We need the shaft that joins a belt pulley to its gearmotor in a medical C-arm; 150 a year. Measure z along the axis from the pulley's middle, positive toward the motor.

- Pulley: bore 30, z -28 to 28, key 8 x 7 x 36 centred at 0; goes on from the motor's end.
- Brake hub: bore 35.06, z -106 to -28, bolted to the pulley; goes on from the other end. Its housing has a 38 throat from z -126 to -106.
- Ball bearing 6004 (20 x 42 x 12): z -138 to -126, inner ring 27 across.
- Wall with a 36 hole: z 126 to 142.
- Gearmotor's hollow shaft: bore 20, z 147 to 226, key 6 x 6 x 28 centred at 186.

The belts pull 3 kN sideways at z = 0. Peak torque between motor and pulley is 80 N m; the brake acts on the pulley directly. It runs dry, behind covers.

Pulley and brake come on from opposite ends, so the thickest length lies inside the brake and the shaft steps down both ways. It is turned from C45 from both ends, 364 long.

- 35 diameter up to z = -28, where its shoulder stops the pulley.
- 30 through the pulley and into the wall, to z = 137.
- A cone down to z = 145, then 20 to the end, for the gearmotor.
- A 20.01 journal grips the bearing. A cone leads from 25 to 35, so that the shoulder touches only the inner ring.

With supports at z = -132 and 186, the belts bend the shaft with 3,000 x 132 x 186 / 318 = 232 N m at the pulley, 101 MPa in the section with the keyseat. Where the 20 begins, 51 N m of bending and 80 N m of torque give about 110 MPa together. C45 carries both statically without hardening; the corner there has no fillet, so its fatigue life is to be tested. Two milled keyseats, 4 and 3.5 deep, take the keys; the smaller key presses its hub at about 145 MPa. The steel is blackened, which leaves the fits their size.

CAD program (build123d, mm):

```python
"""Slide shaft."""

from collections import namedtuple
from build123d import *

TIGHT = 0.01  # bearing seats that grip: k5 on shafts, N7 in housings
PLATE_T = 20
FRAME_HALF = 126


def outline(*corners):
    """A polygon through (u, v) or (u, v, corner radius)."""
    with BuildSketch(mode=Mode.PRIVATE) as shape:
        with BuildLine():
            Polyline(*[c[:2] for c in corners], close=True)
        make_face()
        for c in corners:
            if len(c) > 2:
                fillet(shape.vertices().sort_by_distance((c[0], c[1], 0))[0], c[2])
    return shape.face()


def block(xs, ys, zs, mode=Mode.ADD):
    with Locations((sum(xs) / 2, sum(ys) / 2, sum(zs) / 2)):
        Box(*(abs(b - a) for a, b in (xs, ys, zs)), mode=mode)


def barrel(d, z0, z1, mode=Mode.ADD, at=Location()):
    with Locations(at * Pos(0, 0, (z0 + z1) / 2)):
        Cylinder(d / 2, abs(z1 - z0), mode=mode)


def turned(*corners, mode=Mode.ADD):
    """A profile of (radius, z), revolved about z."""
    revolve(Plane.XZ * outline(*corners), Axis.Z, mode=mode)


def facing(point, way, x=None):
    """A place whose z points that way."""
    return Plane(origin=point, x_dir=x, z_dir=way).location


PITCH = {3: 0.5, 4: 0.7, 5: 0.8, 6: 1, 8: 1.25, 10: 1.5, 12: 1.75}
CLEARANCE = {3: 3.4, 4: 4.5, 5: 5.5, 6: 6.6, 8: 9, 10: 11, 12: 13.5}  # ISO 273, medium
COUNTERBORE = {4: 8, 5: 10, 6: 11, 8: 15, 10: 18, 12: 20}
Drilled = namedtuple("Drilled", "place d depth through thread pitch reach sink well well_depth reamed")
DRILLED = []  # the hole table of the piece being drawn


def drill(places, d, depth, through=True, thread=0, pitch=0, reach=0, sink=0, well=0, well_depth=0, reamed=False):
    """Holes down the -z of each place; a blind one ends in the drill's point."""
    r = (thread or d) / 2
    mouth = [(sink / 2, 2), (sink / 2, 0), (r, r - sink / 2)] if sink else [(well / 2, 4), (well / 2, -well_depth), (r, -well_depth)] if well else [(r, 2)]
    end = [(r, -depth - 1), (0, -depth - 1)] if through else [(r, -reach), (d / 2, -reach)] * bool(thread) + [(d / 2, -depth), (0, -depth - 0.3 * d)]
    tool = Solid.revolve(Plane.XZ * outline((0, mouth[0][1]), *mouth, *end), 360, Axis.Z)
    add([tool.moved(place) for place in places], mode=Mode.SUBTRACT)
    DRILLED.extend(Drilled(place, d, depth, through, thread, pitch, reach, sink, well, well_depth, reamed) for place in places)


def tap(places, size, reach, through=False, pitch=None):
    pitch = pitch or PITCH[size]
    drill(places, round(size - pitch, 2), reach + 3 * pitch * (not through), through, size, pitch, reach)


def thread(size, place, length, male=False, pitch=None):
    return {"male": male, "d": size, "pitch": pitch or PITCH[size], "from": place.position, "to": (place * Pos(0, 0, -length)).position}


class Screws(namedtuple("Screws", "kind size length grip seats")):
    """Like screws, all set with medium threadlocker but the earth screws: each seat is where a head bears, grip what lies between it and the thread."""

    def at(self, *frames):
        return self._replace(seats=[frame * seat for frame in frames for seat in self.seats])

    def below(self, depth):
        return [seat * Pos(0, 0, -depth) for seat in self.seats]

    def clear(self, top=0, depth=None, well=0):
        sink = 2.24 * self.size if self.kind == "Sunk screw" and not top else 0
        drill(self.below(top - well), CLEARANCE[self.size], (depth or self.grip - top) + well, sink=sink, well=COUNTERBORE[self.size] if well else 0, well_depth=well)

    def tap(self, through=0):
        tap(self.below(self.grip), self.size, through or self.length - self.grip + 2 * PITCH[self.size], bool(through))

    def threads(self, through=0):
        return [thread(self.size, place, through or self.length - self.grip + 2 * PITCH[self.size]) for place in self.below(self.grip)]


def set_screw(size, length, tip, z):
    """Radial along +x, its tip at that radius."""
    return Screws("Set screw", size, length, 0, [facing((tip + length, 0, z), (1, 0, 0))])


RIGHT = (1, 0, 0)
CUT = Mode.SUBTRACT


class Key(namedtuple("Key", "shaft width height length seat way")):
    """DIN 6885 A, on the side of +x: seat is its depth in the shaft, way that in the hub."""

    def at(self, z):
        return Pos(self.shaft / 2 - self.seat, 0, z)

    def cut_seat(self, z):
        extrude(self.at(z) * (Plane.YZ * self.outline()), self.height, dir=RIGHT, mode=CUT)

    def cut_bore(self, z0, z1):
        barrel(self.shaft, z0, z1, CUT)
        block((0, self.shaft / 2 + self.way), (-self.width / 2, self.width / 2), (z0, z1), CUT)

    def outline(self, less=0):
        with BuildSketch(mode=Mode.PRIVATE) as slot:
            SlotOverall(self.length - 5 * less, self.width - less, rotation=90)
        return slot.face()

    def solid(self):
        with BuildPart() as key:
            extrude(Plane.YZ * self.outline(0.02), self.height, dir=RIGHT)
        return key.part

    def set_screw(self, size, length, z):
        """It bears on the key's back."""
        return set_screw(size, length, self.shaft / 2 - self.seat + self.height, z)


KEYS = {key.shaft: key for key in (Key(8, 2, 2, 14, 1.2, 1), Key(10, 3, 3, 14, 1.8, 1.4), Key(12, 4, 4, 14, 2.5, 1.8), Key(19, 6, 6, 28, 3.5, 2.8), Key(20, 6, 6, 28, 3.5, 2.8), Key(30, 8, 7, 36, 4, 3.3), Key(32, 10, 8, 45, 5, 3.3), Key(92, 12, 8, 22, 5, 3.3))}
CHEEK_OUT = FRAME_HALF + PLATE_T
SLIDE_KEYS, SLIDE_SHAFT = {30: 0, 20: CHEEK_OUT + 40}, (-FRAME_HALF - 12, -FRAME_HALF, -28, CHEEK_OUT - 1, CHEEK_OUT + 80)

a, b, c, d, e = SLIDE_SHAFT
with BuildPart() as shaft:
    turned((0, a), (9.5, a), (10 + TIGHT / 2, a + 0.5), (10 + TIGHT / 2, b), (12.5, b), (17.5, b + 5), (17.5, c), (14.98, c), (14.98, d - 8), (9.98, d), (9.98, e - 1), (9, e), (0, e))
    for size, z in SLIDE_KEYS.items():
        KEYS[size].cut_seat(z)

result = shaft.part
```
